Background: a gearbox pinion shaft runs in two taper roller bearings, set back to back. This piece stands between their inner rings and decides how tightly they run.
- Shaft: 19.99 mm where the piece sits.
- Inner rings: 20 mm bore with 0.3 mm chamfers, and 20 mm between their facing ends at nominal preload.
- An end screw squeezes rings and piece together with about 15 kN.
- The bearings' cages turn close beside the rings' ends and must not be touched.
- A fixed tube of 37 mm bore surrounds it.
- It turns with the shaft, in oil. Fitters must be able to set the preload to each set of bearings.

With bearings back to back, bringing the inner rings together tightens them. The length of this tube therefore sets the preload: 20 mm nominal, and matched to each pair.

The bore is 20.2 mm, so the tube slips over the journal and is guided only loosely; the faces do the work. The wall is 1.7 mm, which keeps the outside at 23.6 mm, low beside the cages. Between the tube's 0.3 mm outer chamfer and the ring's inner one, about 82 mm² bears at each end, so 15 kN gives some 180 MPa. C45 carries that without hardening. The piece is turned and bored 1 mm over length, since the bearings' widths vary by tenths and a short tube cannot be mended. Its two faces are then ground flat and parallel, down to the length measured for its own pair. That takes some 0.5 mm off each end, so the 0.3 mm outer chamfers are cut after the grinding, and freed of burrs.

The model, in OpenSCAD:

```openscad
// J4 inner spacer.

$fn = 96;

ELBOW_OFFSET = 250;
B32004_BORE = 20;
B32004_CONE = 15;
CASE_ROOF = 112;
J4_STACK_TOP = 162;
J4_STACK = [ELBOW_OFFSET - J4_STACK_TOP, ELBOW_OFFSET - CASE_ROOF];

// A tube between the inner rings of two bearings (cones).
// It carries the end screw's force, and is matched to set the preload.
module spacer(bearing_bore, cone, stack, lead = 0.3) {
    length = stack[1] - stack[0] - 2 * cone;
    outside = bearing_bore + 3.6;
    bore = bearing_bore + 0.2;

    rotate_extrude()
        polygon([
            [bore / 2, 0],
            [outside / 2 - lead, 0],
            [outside / 2, lead],
            [outside / 2, length - lead],
            [outside / 2 - lead, length],
            [bore / 2, length]
        ]);
}

spacer(B32004_BORE, B32004_CONE, J4_STACK);
```
